Users change the prefilter and the spark mesh of a mobile downdraft welding table from the front, by feel. We need a guide on each side wall that leads both to the middle as they slide in.

Datum: the side wall's inner face, the shelf's top and the cabinet's front plane.

- The prefilter lies on the shelf and is 48 mm high. The mesh lies on it and is 25 mm high. Both are 592 × 490 mm.
- When centred, their sides are 34.5 mm from the wall. Allow 2 mm of play there.
- Home, they reach from 52 to 542 mm back.
- The door jamb at the front reaches 28.5 mm in from the wall, so a filter can enter 6 mm off line.
- The back panel is 591 mm back.

They are pushed with about 40 N, in air with grit and grinding dust. Each machine has two guides: 800 a year.

Two filters of different height have to be steered by one simple part. A channel does it: 1.5 mm DC01, laser cut and folded twice. Its web is spot welded to the wall and its two edges face the filters. It is powder coated after that, with the cabinet, as spot welds need bare steel.

The channel is 40 mm high. Set with its lower edge 22 mm above the shelf, it has one edge beside the prefilter and the other, at about 61 mm, beside the mesh.

It stands 32.5 mm off the wall, which leaves the 2 mm of play. At 480 mm it runs along nearly the whole length of a filter that is home, and so keeps it straight.

Over the first 32 mm both edges are cut back on a slope, by 8 mm at the tip. The tip is then 24.5 mm from the wall, 4 mm behind the jamb's edge. A filter that scrapes along the jamb meets the slope and is led inward, instead of striking an end.

The model, in CadQuery:

```python
"""Filter guide."""

import cadquery as cq

SHEET = 1.5
HALF_W = 332
FILTER_W = 592
FILTER_PLAY = 2
GUIDE_L = 480
GUIDE_H = 40
GUIDE_LEAD = (32, 8)
GUIDE_X = FILTER_W / 2 + FILTER_PLAY


def fence(length, reach):
    """A channel that is spot welded by its web, y = 0, to a wall; a filter runs along its edges"""
    outside = (
        cq.Workplane("XY", origin=(0, -reach, 0))
        .box(length, reach, GUIDE_H, centered=(True, False, True))
        .edges("|X and >Y")
        .fillet(2 * SHEET)
    )
    inside = (
        cq.Workplane("XY", origin=(0, -reach, 0))
        .box(length, reach - SHEET, GUIDE_H - 2 * SHEET, centered=(True, False, True))
        .edges("|X and >Y")
        .fillet(SHEET)
    )
    return outside.cut(inside)


def make_filter_guide():
    """Its edges begin behind the jamb, and lead prefilter and mesh to the middle.
    x = 0 lies 288 behind the cabinet's front plane and z = 0 lies 42 above the shelf; x runs to the rear. On the right wall it is turned over."""
    reach, (long, wide) = HALF_W - SHEET - GUIDE_X, GUIDE_LEAD
    lead = (
        cq.Workplane("XY")
        .moveTo(-GUIDE_L / 2, -reach)
        .line(long, 0)
        .line(-long, wide)
        .close()
        .extrude(GUIDE_H, both=True)
    )
    return fence(GUIDE_L, reach).cut(lead)


result = make_filter_guide()
```
